Top housing of a car's steering servo: it holds the gear shafts' upper ends and mounts the servo. Datum: centre of the 65.8 × 30 mm joint with the deck below, x toward the motor.

The car's tray meets it at z 0.8: opening 67 × 31, four 5.6 mm holes on 75 × 17.2, each open to the end by a 3 mm slot. At x −17.7 sits a bearing, 16 × 4, from z 11.1, with 440 N; its 7.9 mm shaft leaves upward, and the housing stays under z 17.5. Bushes, 5 × 3, at x 0 and 16 start at z 10.8; shafts enter them up to 2.9 mm. A 3 mm pin, 9.9 from the output axis, reaches z 11.7 and must stop 95° either side of −x, against 713 N. Three wheels turn inside: 26.6 mm across at x −17.7, up to z 7; 26.2 at x 0, up to z 10.7; and 26.6 at x 16, up to z 1.1, with an 18 mm drum on it up to z 7 and a 7.8 mm pinion up to z 10.7.

The deck offers 4.5 mm holes, 4.3 deep, round two diagonal screws, at (−29.4, −11.5) and (29.4, 11.5). Between the corners its lip, 1 mm high, enters the housing 1.4 in from the edge. Screws: 2.5 mm from below at (±29.4, ±11.5), 2 mm from above at (−8.6, ±12). 20,000 yearly.

Bearing seat, bush pockets, stops and mounting tabs all come from one mould in PA6-GF30, parted at the underside of the tabs. Side walls are 1.3 mm, the roof 1.6 and the tabs 4.

The bearing slides into a 16.05 mm seat with 0.15 mm of float above it. The seat starts 1 mm up the bearing, because the stop pin has to pass under its rim. Two blocks, each with a round hollow to match the pin, stop it at 95°: 713 N over about 2.4 × 4 mm is 75 MPa. They are cored against sink, and webs tie them to the bush bosses and side walls.

Blind assembly is the other problem. Two hollow dowels, 4.4 mm across and 4 long, surround a diagonal pair of screws. They enter the deck about 1 mm before the shafts reach their bushes. The 2.5 mm screws form their threads in 2 mm pilot holes.

CAD program (CadQuery, mm):

```python
"""Gear cover. Z runs from the servo's underside, so the joint with the deck, z 0 in the brief, is at 40.5 here."""

import cadquery as cq
from math import cos, radians, sin, tan


class Gear:
    """Involute spur teeth; the profile shift is in modules."""

    def __init__(self, module, teeth, shift=0):
        self.pitch_d = module * teeth
        self.tip_d = self.pitch_d + 2 * module * (1 + shift)


class Bearing:
    """A shielded ball bearing, with the diameter at which its outer ring's face ends."""

    def __init__(self, d, width, outer_ring_bore):
        self.d = d
        self.width = width
        self.outer_ring_bore = outer_ring_bore


def centres(pinion, wheel):
    return (pinion.pitch_d + wheel.pitch_d) / 2


LENGTH, WIDTH, HEIGHT = 65.8, 30, 57.4
COVER_Z = 40.5
CORNER_R, EDGE_R, EDGE_BREAK = 1.2, 0.3, 0.2
INSIDE_R = 0.5
DRAFT = 0.6
WALL, SKIRT = 1.6, 1.3  # roofs and floors; side walls
LEAD_IN = 0.3
PLAY = 0.1  # a side at the case joints, and at each thrust face of the gears
FIRST_PINION, SECOND_WHEEL = Gear(0.4, 15, 0.3), Gear(0.4, 65, -0.3)
THIRD_WHEEL = Gear(0.5, 51, -0.3)
THIRD_PINION, OUTPUT_WHEEL = Gear(0.6, 16, 0.3), Gear(0.6, 43, -0.3)
OUTPUT_X = -centres(THIRD_PINION, OUTPUT_WHEEL)
PIN_X = centres(FIRST_PINION, SECOND_WHEEL)
THIRD_GAP = 0.7
TRAIN_TOP = 51.2
THIRD_WHEEL_T = 3
OUTPUT_TOP = TRAIN_TOP - THIRD_WHEEL_T - THIRD_GAP
BUSH_D = 5
BUSH_L = 3
KNURL_BITE = 0.05
COVER_BUSH_Z = TRAIN_TOP + PLAY
BEARING = Bearing(16, 4, 14)  # 688ZZ W4, the narrow width
BEARING_RELIEF, BEARING_FLOAT, BEARING_PLAY = 0.3, 0.15, 0.05  # the standing rings slide into the mouldings, between shoulders
UPPER_BEARING_Z = 51.6
STOP_R = 9.9
STOP_D = 3
STOP_L = 8
STOP_DEPTH = 3.3
STOP_GAP = 0.4
STOP_ANGLE = 95
STOP_Z = OUTPUT_TOP - STOP_DEPTH
TAB_Z, TAB_T, TAB_SPAN = 41.3, 4, 81.8
MOUNT_X, MOUNT_Y, MOUNT_D, MOUNT_SLOT = 75, 17.2, 5.6, 3  # giant-scale servo bay
RIB_W, RIB_L, RIB_H = 1.7, 6, 2.4
SHOULDER_LEAD_Z, SHOULDER_RIDGE_Z, SHOULDER_MOTOR_Z, RIDGE_R = 52.5, 57.3, 49.8, 25
TOP_W, TOP_FROM, TOP_TO = 26.8, -24.3, 21.7
TOP_NOSE_X, TOP_NOSE_R = -31.7, 1.5
LEAD_SLOPE, MOTOR_SLOPE, SLOPE_R = 30, 38, 1.7
RING_D, RING_H, SHAFT_HOLE_D = 12.4, 0.3, 8.4
LABEL_X, LABEL_L, LABEL_W, LABEL_R = 5.5, 20, 16.2, 1.5
LABEL_RECESS = 0.3
LABEL_GAP = 0.15
LEDGE_T, LEDGE_SET_BACK, LEDGE_CORE_X, LEDGE_CORE_Y, LEDGE_CORE_D = 5.5, 1, -12.9, 12, 2
WEB_T, CROSS_WEB_T, STOP_WEB_Y, CORNER_BOSS_D, BUSH_PROUD = 1.6, 2.4, 8.8, 5, 0.4
DOWEL_D = 4.4
DOWEL_BORE = 2.7
DOWEL_L = 4
TOP_SCREW_X, TOP_SCREW_Y, TOP_SCREW_Z, TOP_SCREW_BORE_D = -8.6, 12, 55.5, 4.2
TOP_SCREW_D = 2
TOP_SCREWS = [(TOP_SCREW_X, side * TOP_SCREW_Y) for side in (1, -1)]
CASE_SCREW_X = 29.4
CASE_SCREW_Y = 11.5
CASE_SCREW_D = 2.5
CASE_SCREWS = [(i * CASE_SCREW_X, j * CASE_SCREW_Y) for i in (-1, 1) for j in (-1, 1)]
DOWELS = CASE_SCREWS[::3]  # a diagonal pair
PILOT = 0.8
SCREW_PLAY = 0.3


def rising(run, angle):
    return run * tan(radians(angle))


def rounded(length, width, r=0, places=((0, 0),)):
    """Rectangles, with round corners if r is given."""
    plan = cq.Sketch().push(places).rect(length, width).reset()
    return plan.vertices().fillet(r).reset() if r else plan


def discs(z, d, height, places):
    return cq.Workplane(origin=(0, 0, z)).pushPoints(places).circle(d / 2).extrude(height)


def tapered(z, length, width, height, r=0, angle=DRAFT, places=((0, 0),)):
    """Rectangular prisms from a level, up or down, whose sides lean in by the mould's draft."""
    spread = max(0, -rising(abs(height), angle))
    low, high = sorted((z, z + height))
    plan = rounded(length + 2 * spread, width + 2 * spread, r + spread if r else 0, places)
    prism = cq.Workplane(origin=(0, 0, low)).placeSketch(plan).extrude(high - low, taper=abs(angle))
    if (height > 0) == (angle < 0):  # the wide end is on top
        prism = prism.mirror("XY", (0, 0, (low + high) / 2))
    return prism


def tapered_discs(z, d, height, places, angle=DRAFT):
    """The same with round prisms."""
    end_r = d / 2 - rising(abs(height), angle)
    cone = cq.Solid.makeCone(d / 2, end_r, abs(height), cq.Vector(0, 0, z), cq.Vector(0, 0, height))
    return cq.Workplane().pushPoints(places).eachpoint(lambda place: cone.moved(place))


def bore(d, z0, z1, places=((0, 0),), lead=LEAD_IN):
    """What a round hole takes away, from its mouth at z0, with a lead-in, to z1."""
    way = 1 if z1 > z0 else -1
    plug = (
        cq.Workplane("XZ")
        .polyline([(0, z0), (d / 2 + lead, z0), (d / 2, z0 + way * lead), (d / 2, z1), (0, z1)])
        .close()
        .revolve(360, (0, 0, 0), (0, 1, 0))
        .val()
    )
    return cq.Workplane().pushPoints(places).eachpoint(lambda place: plug.moved(place))


def across(profile):
    """A side view's profile, run right across the case."""
    return cq.Workplane("XZ", origin=(0, WIDTH, 0)).placeSketch(profile).extrude(2 * WIDTH)


def shoulder_profile(under=0):
    """The cover's shallow roof from the side, or a line that far under it."""
    end = LENGTH / 2
    points = [
        (-end, COVER_Z),
        (end, COVER_Z),
        (end, SHOULDER_MOTOR_Z - under),
        (TOP_SCREW_X, SHOULDER_RIDGE_Z - under),
        (-end, SHOULDER_LEAD_Z - under),
        (-end, COVER_Z),
    ]
    return cq.Sketch().polygon(points).vertices(">Y").fillet(RIDGE_R).reset()


def top_profile(foot, under=0):
    """The raised top from the side, down to foot, or a line that far under it."""
    top = HEIGHT - under
    left, right = TOP_FROM + rising(under, LEAD_SLOPE / 2), TOP_TO - rising(under, MOTOR_SLOPE / 2)
    foot_left = (left - rising(top - foot, 90 - LEAD_SLOPE), foot)
    foot_right = (right + rising(top - foot, 90 - MOTOR_SLOPE), foot)
    return cq.Sketch().polygon([foot_left, foot_right, (right, top), (left, top), foot_left])


def roof_edges(part, inset=0):
    """Where the shoulder meets the walls."""
    return part.edges().filter(
        lambda e: max(abs(e.Center().x) - LENGTH / 2, abs(e.Center().y) - WIDTH / 2) > -inset - CORNER_R
        and e.BoundingBox().zmin > TAB_Z + TAB_T
    )


def raised_top():
    foot = SHOULDER_MOTOR_Z - EDGE_R
    middle = [(TOP_NOSE_X + TAB_SPAN / 2, 0)]
    top = tapered(HEIGHT, TAB_SPAN, TOP_W, foot - HEIGHT, TOP_NOSE_R, -DRAFT, middle)
    top = top.intersect(across(top_profile(foot)))
    top = top.edges().filter(lambda e: e.Center().x > TOP_TO and e.BoundingBox().zlen > TAB_T).fillet(SLOPE_R)
    return (
        top.edges()
        .filter(
            lambda e: e.BoundingBox().zmin > SHOULDER_LEAD_Z
            and (abs(e.Center().y) > TOP_W / 4 or abs(e.Center().x - TOP_FROM) > 1)
        )
        .fillet(EDGE_BREAK)
    )


def mounting_tab():
    """The tab at the motor's end, with its slotted holes. It reaches back to the middle of the case."""
    slot_y = MOUNT_Y / 2 + MOUNT_SLOT
    plan = (
        rounded(TAB_SPAN / 2, WIDTH, CORNER_R, [(TAB_SPAN / 4, 0)])
        .push([(MOUNT_X / 2, MOUNT_Y / 2), (MOUNT_X / 2, -MOUNT_Y / 2)])
        .circle(MOUNT_D / 2, mode="s")
        .reset()
        .push([(TAB_SPAN / 2, MOUNT_Y / 2), (TAB_SPAN / 2, -MOUNT_Y / 2)])
        .rect(TAB_SPAN - MOUNT_X, MOUNT_SLOT, mode="s")
        .reset()
        .vertices(cq.selectors.BoxSelector((MOUNT_X / 2, -slot_y, -1), (TAB_SPAN, slot_y, 1)))
        .fillet(EDGE_R)
        .reset()
    )
    tab = cq.Workplane(origin=(0, 0, TAB_Z)).placeSketch(plan).extrude(TAB_T, taper=DRAFT)
    return tab.faces(">Z").edges().fillet(EDGE_BREAK)


def cover_skin():
    """The gear cover's outer form, solid."""
    tab_top = TAB_Z + TAB_T
    skin = tapered(TAB_Z, LENGTH, WIDTH, HEIGHT - TAB_Z, CORNER_R).intersect(across(shoulder_profile()))
    skin = roof_edges(skin).fillet(EDGE_R)
    joint = cq.Workplane(origin=(0, 0, COVER_Z)).placeSketch(rounded(LENGTH, WIDTH, CORNER_R)).extrude(TAB_Z - COVER_Z)
    skin = skin.union(joint)
    # Mounting tabs with slotted holes and a wedge rib
    tab = mounting_tab()
    root = LENGTH / 2 - PLAY
    rib = (
        cq.Workplane("XZ", origin=(0, RIB_W / 2, 0))
        .polyline([(root, tab_top), (root + RIB_L, tab_top), (root, tab_top + RIB_H)])
        .close()
        .extrude(RIB_W)
    )
    skin = skin.union(tab).union(tab.mirror("YZ")).union(rib).union(rib.mirror("YZ"))
    # Raised top, ring round the shaft, label recess and screw wells
    label = rounded(LABEL_L + 2 * LABEL_GAP, LABEL_W + 2 * LABEL_GAP, LABEL_R + LABEL_GAP, [(LABEL_X, 0)])
    return (
        skin.union(raised_top())
        .union(discs(HEIGHT, RING_D, RING_H, [(OUTPUT_X, 0)]))
        .cut(cq.Workplane(origin=(0, 0, HEIGHT - LABEL_RECESS)).placeSketch(label).extrude(LABEL_RECESS))
        .cut(discs(TOP_SCREW_Z, TOP_SCREW_BORE_D, HEIGHT - TOP_SCREW_Z, TOP_SCREWS))
    )


def corner_blocks(z, size, r):
    """The four squares round the case screws, out into the corners."""
    x, y = CASE_SCREW_X + size / 2, CASE_SCREW_Y + size / 2
    places = [(i * x, j * y) for i in (-1, 1) for j in (-1, 1)]
    return tapered(z, 2 * size, 2 * size, HEIGHT - z, r, -DRAFT, places)


def stop_ledges():
    """The two cored blocks that the stop pin meets in a round seat, just beyond the travel. They reach back to the top screws."""
    foot, turn = OUTPUT_TOP + STOP_GAP, 180 - STOP_ANGLE
    height = HEIGHT - foot
    middle = [(BEARING.d / 4 + WIDTH / 4, -LEDGE_SET_BACK - LEDGE_T / 2)]
    seat = [(OUTPUT_X + STOP_R * cos(radians(turn)), STOP_R * sin(radians(turn)))]
    return (
        tapered(foot, WIDTH / 2, LEDGE_T, height, angle=-DRAFT, places=middle)
        .rotate((0, 0, 0), (0, 0, 1), turn)
        .translate((OUTPUT_X, 0, 0))
        .cut(tapered_discs(foot, STOP_D + PLAY, height, seat))
        .cut(tapered_discs(foot, LEDGE_CORE_D, height, [(LEDGE_CORE_X, LEDGE_CORE_Y)]))
        .mirror("XZ", union=True)
        .cut(tapered_discs(foot, THIRD_WHEEL.tip_d + 2 * STOP_GAP, height, [(0, 0)]))
        .cut(bore(BEARING.d + BEARING_PLAY, foot, HEIGHT, [(OUTPUT_X, 0)]))
    )


def cover_webs(z):
    """Webs that tie the bushes' bosses to each other, to the side walls, to the bearing's seat and to both ledges."""
    height = HEIGHT - z
    spine_l = PIN_X - OUTPUT_X - BEARING.d / 2 - 2 * LEAD_IN
    stop_l = -LEDGE_CORE_X - LEDGE_CORE_D / 2
    stop_places = [(-stop_l / 2, STOP_WEB_Y), (-stop_l / 2, -STOP_WEB_Y)]
    return (
        tapered(z, spine_l, WEB_T, height, angle=-DRAFT, places=[(PIN_X - spine_l / 2, 0)])
        .union(tapered(z, CROSS_WEB_T, WIDTH, height, angle=-DRAFT, places=[(0, 0), (PIN_X, 0)]))
        .union(tapered(z, stop_l, CROSS_WEB_T, height, angle=-DRAFT, places=stop_places))
    )


def cover_room():
    """The hollow of the gear cover, round its bosses and ribs."""
    vault = tapered(COVER_Z, LENGTH - 2 * (SKIRT + INSIDE_R), TOP_W - 2 * SKIRT, HEIGHT - COVER_Z)
    vault = vault.intersect(across(top_profile(COVER_Z, WALL)))
    vault = (
        vault.edges()
        .filter(lambda e: e.BoundingBox().zmin > TAB_Z and abs(e.Center().y) > TOP_W / 4)
        .fillet(INSIDE_R)
    )
    room = tapered(COVER_Z, LENGTH - 2 * SKIRT, WIDTH - 2 * SKIRT, HEIGHT - COVER_Z, CORNER_R)
    room = room.intersect(across(shoulder_profile(WALL)))
    room = roof_edges(room, SKIRT).fillet(INSIDE_R).union(vault)
    ring_z, boss_z = STOP_Z + STOP_L + STOP_GAP, COVER_BUSH_Z + BUSH_PROUD  # the stop pin passes under the bearing's ring
    output, bushes = [(OUTPUT_X, 0)], [(0, 0), (PIN_X, 0)]
    room = (
        room.cut(corner_blocks(COVER_Z, CORNER_BOSS_D, CORNER_BOSS_D / 2))
        .cut(tapered_discs(ring_z, BEARING.d + 2 * WALL, HEIGHT - ring_z, output, -DRAFT))
        .cut(tapered_discs(boss_z, BUSH_D + 2 * WALL, HEIGHT - boss_z, bushes, -DRAFT))
        .cut(discs(TOP_SCREW_Z - SKIRT, TOP_SCREW_BORE_D + 2 * SKIRT, TAB_T, TOP_SCREWS))
    )
    # Seats and holes
    seat_z = UPPER_BEARING_Z + BEARING.width + BEARING_FLOAT
    pilot_d, pilot_end = PILOT * CASE_SCREW_D, SHOULDER_MOTOR_Z - SKIRT
    return (
        room.union(bore(BEARING.d + BEARING_PLAY, ring_z, seat_z, output))
        .cut(stop_ledges())
        .cut(cover_webs(boss_z))
        .union(discs(seat_z, BEARING.outer_ring_bore, BEARING_RELIEF, output))
        .union(discs(seat_z, SHAFT_HOLE_D, HEIGHT + RING_H - seat_z, output))
        .union(bore(BUSH_D - KNURL_BITE, boss_z, COVER_BUSH_Z + BUSH_L, bushes))
        .union(bore(pilot_d, COVER_Z, pilot_end, CASE_SCREWS))
        # cores out the two taller corners
        .union(tapered_discs(pilot_end, pilot_d, SHOULDER_LEAD_Z - SHOULDER_MOTOR_Z, CASE_SCREWS[:2], 2 * DRAFT))
        .union(discs(TOP_SCREW_Z, TOP_SCREW_D + SCREW_PLAY, -SKIRT, TOP_SCREWS))
    )


cover = cover_skin().cut(cover_room())
# Dowels
cover = cover.union(tapered_discs(COVER_Z, DOWEL_D, -DOWEL_L, DOWELS))
cover = cover.faces("<Z").edges().chamfer(LEAD_IN)
cover = cover.cut(tapered_discs(COVER_Z, DOWEL_BORE, -DOWEL_L, DOWELS, -2 * DRAFT))

result = cover
```
